The fixed foot of a heavy six-axis arm carries 18 kN down, 21 kN m of overturning and 19 kN m of twist, in a dusty, splashed hall; 400 are needed a year. With heights from its underside and X forward from the vertical first axis, it stands on steel pads tapped M20 at (±270, ±230) and (±230, ±270), and takes a reducer case on top, with its face at 210, a Ø449.9 spigot down to 184 and 24 M12 screws on a 492 circle. Inside that, a cable pipe stands at 172 (Ø80 spigot, four M6 on a 108 circle), fed by fifteen lines from a connector box behind x = −350 through an opening of 200 × 90 between its four M10 screws (±126 across, heights 50 and 130), and a stop block lies at 172 on two M16 screws at (−308, ±95). A 3 mm side cover closes the right side on four M6 screws (x = −158 and 88, heights 20 and 150), lifting lugs go on two M12 screws a side (x = 153, heights 75 and 137), and the reducer's grease, which stands on the deck, leaves by an M10 plug at (0, −150).

The shape is a hollow box with a round seat on top, and the load is tipping, so I cast it in ductile iron in sand and mill only the faces that mate. Walls and deck are mostly about 20 mm, with 1 to 2° of draft, and the room inside is open below, so its core stands on a broad print.

The foot is 40 mm thick. With the arm pointing to a corner, the outermost M20 pulls 21 × 0.354 / 0.503 = 15 kN, and its washer sits in a 5 mm counterbore. A collar rises to 210 round the Ø450 bore and is 36 mm thick at the top, enough for the ring of M12 threads.

A boss in the deck carries the pipe. The rear window passes the cables, and a second one in the right side lets a hand in under the pipe. Four M12 threads in the foot take jacking screws.

The room is open below, the pads hold the foot 30 mm off the floor plate, and the rear window leads straight to the connector box's 200 V contacts, so splash and dust have to be stopped at the box. I ask its designer for a split cable entry plate with rubber inserts, 220 × 120, screwed and sealed to the box's floor over the opening and closed round the fifteen lines. It laps the opening by 10 mm at the sides and 15 mm above and below, and clears the heads of the four M10 screws by 8 mm. Those screws pass outside the plate, so the box itself goes on with flange sealant, for which the rear pad is milled flat and is at least 27 mm wide all round the window. As drawn, the box has no such plate and nothing keeps splash and dust out of it, so the plate must be in the box's design before the foot is made.

The part in CadQuery (millimetres):

```python
"""Base."""

import math
import cadquery as cq

PITCH = {3: 0.5, 4: 0.7, 5: 0.8, 6: 1, 8: 1.25, 10: 1.5, 12: 1.75, 16: 2, 20: 2.5}
TAP_DRILL = {3: 2.5, 4: 3.3, 5: 4.2, 6: 5, 8: 6.8, 10: 8.5, 12: 10.2, 16: 14, 20: 17.5}
CLEARANCE = {3: 3.2, 4: 4.5, 5: 5.5, 6: 6.6, 8: 9, 10: 11, 12: 13.5, 16: 17.5, 20: 24}
COUNTERBORE = {5: 10, 6: 11, 8: 14, 10: 17, 12: 20, 16: 26, 20: 38}
LEAD_IN = 1  # chamfer at the mouth of a milled seat


def circle(radius, count, start=0):
    angles = [math.radians(start + 360 * k / count) for k in range(count)]
    return [(radius * math.cos(a), radius * math.sin(a)) for a in angles]


def grid(us, vs):
    return [(u, v) for u in us for v in vs]


def rectangle(u0, u1, v0, v1):
    return [(u0, v0), (u1, v0), (u1, v1), (u0, v1)]


def mirrored(half):
    """An outline from its half on the +v side."""
    return half + [(u, -v) for u, v in reversed(half)]


FOOT_SPOTS = [(sx * x, sy * y) for x, y in ((270, 230), (230, 270)) for sx, sy in grid((1, -1), (1, -1))]
BASE_X, BASE_Y, FOOT_HIGH, DECK, COLLAR_TOP, BASE_WALL = 348, 305, 40, 168, 210, 20
FOOT_OUTLINE = mirrored([(BASE_X - 3, 275), (318, BASE_Y - 3), (-318, BASE_Y - 3), (3 - BASE_X, 275)])
BASE_OUTLINE = mirrored([(BASE_X, 148), (262, 182), (196, 232), (186, BASE_Y), (-186, BASE_Y), (-196, 232), (-262, 182), (-BASE_X, 170)])
BASE_ROOM = mirrored([(BASE_X - 40, 140), (252, 164), (178, 220), (168, BASE_Y - 22), (-168, BASE_Y - 22), (-178, 220), (-252, 164), (22 - BASE_X, 152)])
BASE_COLLAR = [(215, DECK - 4), (284, DECK - 4), (268, 180), (262, 196), (261, COLLAR_TOP), (215, COLLAR_TOP)]
BASE_NOTCH = (24, 20, 88)  # deep, half as wide, high
SIDE_PAD, SIDE_FACE, SIDE_WINDOW = rectangle(-170, 100, 8, 162), BASE_Y + 3, rectangle(-140, 70, 35, 135)
SIDE_SPOTS = grid((-158, 88), (20, 150))
LIFT_PAD, LIFT_SPOTS = rectangle(132, 174, 8, 162), [(153, 75), (153, 137)]
REAR_PAD, REAR_FACE, REAR_WINDOW = rectangle(-150, 150, 14, 162), -BASE_X - 2, rectangle(-100, 100, 45, 135)  # the connector box goes on with flange sealant
REAR_SPOTS = grid((-126, 126), (50, 130))
PIPE_SEAT = 172
STOP_SEAT = 172
PIPE_SPOTS = circle(54, 4, 45)
J1_CASE_SPOTS, J1_PILOT = circle(246, 24, 7.5), 450
STOP_SPOTS = grid((-308,), (-95, 95))
STOP_OUTLINE = rectangle(-346, -286, -115, 115)
J1_DRAIN = (0, -150)  # under the deck, behind the side cover


def workplane(axis, level):
    name, origin = {
        "X": ("YZ", (level, 0, 0)),
        "Y": ("XZ", (0, level, 0)),
        "Z": ("XY", (0, 0, level)),
    }[axis]
    return cq.Workplane(name, origin=origin)


def reach(axis, start, end):
    """Signed extrusion distance; the XZ workplane looks along -Y."""
    return start - end if axis == "Y" else end - start


def prism(axis, points, start, end, r, draft=0, edge=0):
    """An outline extruded from start to end, with draft, and its top edges rounded."""
    wire = cq.Wire.makePolygon([cq.Vector(*p) for p in points], close=True)
    outline = cq.Sketch().face(wire).vertices().fillet(r)
    part = workplane(axis, start).placeSketch(outline).extrude(reach(axis, start, end), taper=draft)
    if edge:
        part = part.faces(">Z").edges().fillet(edge)
    return part


def revolved(points):
    """(radius, level) points turned about the Z axis."""
    return cq.Workplane("XZ").polyline(points).close().revolve(360, (0, 0), (0, 1))


def blend(body, r, shape):
    """Joins a shape to the casting, with a fillet where the two meet."""
    old = cq.Compound.makeCompound(body.edges().vals() + shape.edges().vals())

    def is_new(edge):
        middle = cq.Vertex.makeVertex(*edge.positionAt(0.5).toTuple())
        return middle.distance(old) > 1e-3

    return body.union(shape).edges().filter(is_new).fillet(r)


def seat_room(level, d, depth):
    """What a seat takes away."""
    return revolved([(0, level), (d / 2 + LEAD_IN, level), (d / 2, level - LEAD_IN), (d / 2, level - depth), (0, level - depth)])


def pins(axis, spots, d, start, end):
    return workplane(axis, start).pushPoints(spots).circle(d / 2).extrude(reach(axis, start, end))


def tapped(axis, spots, level, way, size, thread, depth=None):
    """Tapped holes in a face that looks along way; blind ones are drilled three pitches deeper.

    Threads stand plain at their major diameter.
    """
    depth = depth or thread + math.ceil(3 * PITCH[size])
    room = pins(axis, spots, size, level, level - way * thread)
    if depth > thread:
        room = room.union(pins(axis, spots, TAP_DRILL[size], level, level - way * depth))
    return room


def passing(axis, spots, level, way, size, depth, sink):
    """Clearance holes for screws, with a counterbore or spot face of depth sink."""
    room = pins(axis, spots, COUNTERBORE[size], level, level - way * sink)
    return room.union(pins(axis, spots, CLEARANCE[size], level, level - way * depth))


def base_casting():
    deep, half, high = BASE_NOTCH
    body = prism("Z", BASE_OUTLINE, 0, DECK, r=16, draft=1, edge=8)
    body = blend(body, 10, prism("Z", FOOT_OUTLINE, 0, FOOT_HIGH, r=12, draft=2, edge=4))
    body = blend(body, 10, revolved(BASE_COLLAR))
    body = (
        body.cut(prism("Z", BASE_ROOM, 0, DECK - BASE_WALL, r=20, draft=1.5, edge=10))
        .cut(revolved([(0, DECK), (205, DECK), (222, 180), (222, COLLAR_TOP), (0, COLLAR_TOP)]))
        .union(pins("Z", [(0, 0)], 140, DECK - BASE_WALL - 2, PIPE_SEAT))
        .union(prism("Z", STOP_OUTLINE, DECK - 12, STOP_SEAT, r=6))
        .cut(prism("X", rectangle(-half, half, -20, high), BASE_X + 5, BASE_X - deep, r=8))
    )
    body = blend(body, 2.5, prism("Y", SIDE_PAD, 10 - BASE_Y, -SIDE_FACE, r=8))
    for side in (1, -1):
        body = blend(body, 2.5, prism("Y", LIFT_PAD, side * (BASE_Y - 10), side * SIDE_FACE, r=8))
    body = blend(body, 2.5, prism("X", REAR_PAD, 10 - BASE_X, REAR_FACE, r=8))
    return (
        body.cut(prism("Y", SIDE_WINDOW, 40 - BASE_Y, -SIDE_FACE, r=20))
        .cut(prism("X", REAR_WINDOW, 40 - BASE_X, REAR_FACE, r=20))
    )


seats = [seat_room(COLLAR_TOP, J1_PILOT, 30), seat_room(PIPE_SEAT, 80, 26)]
holes = [
    passing("Z", FOOT_SPOTS, FOOT_HIGH, 1, 20, FOOT_HIGH, 5),
    tapped("Z", grid((-295, 295), (-280, 280)), FOOT_HIGH, 1, 12, FOOT_HIGH, FOOT_HIGH),
    tapped("Z", J1_CASE_SPOTS, COLLAR_TOP, 1, 12, 32),
    tapped("Z", PIPE_SPOTS, PIPE_SEAT, 1, 6, 14),
    tapped("Z", STOP_SPOTS, STOP_SEAT, 1, 16, 24, 24),
    tapped("Z", [J1_DRAIN], DECK - BASE_WALL, -1, 10, 12, BASE_WALL),
    tapped("Y", SIDE_SPOTS, -SIDE_FACE, -1, 6, 12),
    tapped("X", REAR_SPOTS, REAR_FACE, -1, 10, 18),
    *[tapped("Y", LIFT_SPOTS, s * SIDE_FACE, s, 12, 14) for s in (1, -1)],
]

part = base_casting()
for room in seats + holes:
    part = part.cut(room)

result = part
```
